The rear end of a telescopic boom needs closing against dust and fingers, but must open for service of a stop rod inside. The boom ends in a flat frame, 120 mm square and 6 mm thick, with a central opening 56 mm wide and 80 mm high; two M5 threads lie on the frame's horizontal centre line, 40 mm to each side of its middle. Only knocks and a leaning hand load it, it works indoors, and 80 are made a year.

This is a lid, so a flat laser-cut plate is enough: 3 mm S355, powder coated. A moulded cap would need a tool that 80 a year can't pay for. At 3 mm the plate spans the 56 mm opening stiffly without a fold.

It measures 126 × 122 mm, so it covers the frame completely and stands 3 mm proud at each side and 1 mm above and below. The corners have a radius of 8 mm, so no sharp point is left at the boom's end.

Two 5.5 mm holes, 80 mm apart, match the frame's threads. An M5 × 8 screw passes 3 mm of cover and still has 5 mm of thread in the 6 mm frame, without reaching into the boom. With only two screws, the stop rod is quickly reached.

CAD program (build123d, mm):

```python
"""Tail cover."""

from build123d import *

CLEAR = {3: 3.4, 4: 4.5, 5: 5.5, 6: 6.6, 8: 9, 10: 11, 12: 13.5, 16: 17.5}
OUTER = 120
TAIL_COVER_T = 3


def holes(d, *at):
    with Locations(*at):
        Circle(d / 2, mode=Mode.SUBTRACT)


TAIL_COVER_HOLES = [(s * 40, 0) for s in (1, -1)]

with BuildPart() as part:
    with BuildSketch():
        RectangleRounded(OUTER + 6, OUTER + 2, 8)
        holes(CLEAR[5], *TAIL_COVER_HOLES)
    extrude(amount=TAIL_COVER_T)

result = part.part
```
